Two of these sit in a row in a toy rover, 200,000 a year in all. Each takes the drive from the gear before it, slows the next one by two to one and carries the motion 14 mm sideways, past the motor.

Take the middle of the input teeth as zero. There the gear meets a worm of module 0.5 at 8.875 mm centres, or a 12-tooth pinion like its own output at 9 mm. At 14 mm its output drives a 24-tooth wheel, 2.5 mm wide, also at 9 mm. All teeth are 20 degrees. Bearing walls face it at −2.1 and 16.5 mm.

It turns with a steel spindle that is 2.4 mm thick up to 9 mm and 2 mm beyond, with a knurl 0.1 mm proud on the thin part. A jammed wheel puts 6.7 N on the output teeth; speed is at most 208 rpm.

One piece has to carry a 24-tooth wheel and a 12-tooth pinion 14 mm apart. I mould both in acetal on a common shank, so no joint has to carry the torque. Twelve teeth would be undercut, so the pinion is shifted out by 0.25 module and the wheel in by as much, which keeps the 9 mm centres. On the 2.5 mm of shared face, 6.7 N gives about 6.7/(2.5 × 0.5 × 0.28) = 19 MPa at the pinion's root.

The pinion is 4 mm wide, so it covers the next wheel despite end play. The shank tapers from 7.55 to 7.3 mm toward it and draws out of the tool.

Only the far half of the bore grips: 1.97 mm from the spindle's shoulder onward. The near half is cored to 3.8 mm, which lets the thick part pass and keeps the shank's wall there under 2 mm. Small hubs at the ends leave 0.2 mm to each wall.

The model, in CadQuery:

```python
"""Loose gear. Wheel and pinion on one shank, long enough to step past the motor."""

from math import acos, cos, pi, radians, sin, tan
import cadquery as cq

DRAFT = 0.6  # ribs, posts and bores
BODY_D = 2.4
STEP_L = 0.35
PRESS_BORE = 1.97
MODULE, PRESSURE_ANGLE, THINNING = 0.5, 20, 0.06
WHEEL_TEETH, PINION_TEETH, SHIFT = 24, 12, 0.25
GEAR_FACE, PINION_FACE, GEAR_STEP, GEAR_SHANK_D = 2.5, 4, 14, 7.3
GEAR_ENDS = (-1.9, GEAR_STEP + 2.3)
SPINDLE_STEP = 9


def slope(height, draft=DRAFT):
    return abs(height) * tan(radians(draft))


def turned(points):
    """Revolves a section of (radius, height) about the z axis."""
    return cq.Workplane("XZ").polyline(points).close().revolve(360, (0, 0), (0, 1))


def half_tooth(r, module, teeth, shift, thinning):
    """Half the angle that an involute tooth spans at radius r."""
    alpha = radians(PRESSURE_ANGLE)
    here = acos(min(module * teeth / 2 * cos(alpha) / r, 1))
    return (pi / 2 + 2 * shift * tan(alpha) - thinning / module) / teeth + tan(alpha) - alpha - tan(here) + here


def spur(teeth, shift, z, face, addendum=1.0, turn=0):
    """A spur gear that rises by face from height z."""
    pitch_r = MODULE * teeth / 2
    root_r, tip_r = pitch_r + MODULE * (shift - 1.25), pitch_r + MODULE * (shift + addendum)
    base_r = pitch_r * cos(radians(PRESSURE_ANGLE))
    mid_r = (base_r + tip_r) / 2

    def spot(r, k, side):
        angle = radians(turn) + 2 * pi * k / teeth + side * half_tooth(r, MODULE, teeth, shift, THINNING)
        return r * cos(angle), r * sin(angle)

    section = cq.Workplane("XY", origin=(0, 0, z)).moveTo(*spot(root_r, 0, -1))
    for k in range(teeth):
        section = (
            section.lineTo(*spot(base_r, k, -1))
            .threePointArc(spot(mid_r, k, -1), spot(tip_r, k, -1))
            .lineTo(*spot(tip_r, k, 1))
            .threePointArc(spot(mid_r, k, 1), spot(base_r, k, 1))
            .lineTo(*spot(root_r, k, 1))
        )
        if k < teeth - 1:
            section = section.lineTo(*spot(root_r, k + 1, -1))
    return section.close().extrude(face)


shank_end = GEAR_STEP - PINION_FACE / 2
pinion_end = shank_end + PINION_FACE
shank_r = GEAR_SHANK_D / 2 + slope(shank_end)

shank = turned([
    (0, GEAR_ENDS[0]),
    (3 - slope(GEAR_ENDS[0] + GEAR_FACE / 2), GEAR_ENDS[0]),
    (3, -GEAR_FACE / 2),
    (shank_r, GEAR_FACE / 2),
    (shank_r - slope(shank_end - GEAR_FACE / 2), shank_end),
    (2, shank_end),
    (2, pinion_end),
    (2 - slope(GEAR_ENDS[1] - pinion_end), GEAR_ENDS[1]),
    (0, GEAR_ENDS[1]),
])
bore = turned([
    (0, GEAR_ENDS[0]),
    (1.9, GEAR_ENDS[0]),
    (1.9 - slope(10), SPINDLE_STEP - 0.5),
    (BODY_D / 2, SPINDLE_STEP),
    (PRESS_BORE / 2, SPINDLE_STEP + STEP_L),
    (PRESS_BORE / 2, GEAR_ENDS[1]),
    (0, GEAR_ENDS[1]),
])

gear = (
    spur(WHEEL_TEETH, -SHIFT, -GEAR_FACE / 2, GEAR_FACE)
    .union(shank)
    .union(spur(PINION_TEETH, SHIFT, shank_end, PINION_FACE, 0.9, 180 / PINION_TEETH))
    .cut(bore)
)

result = gear
```
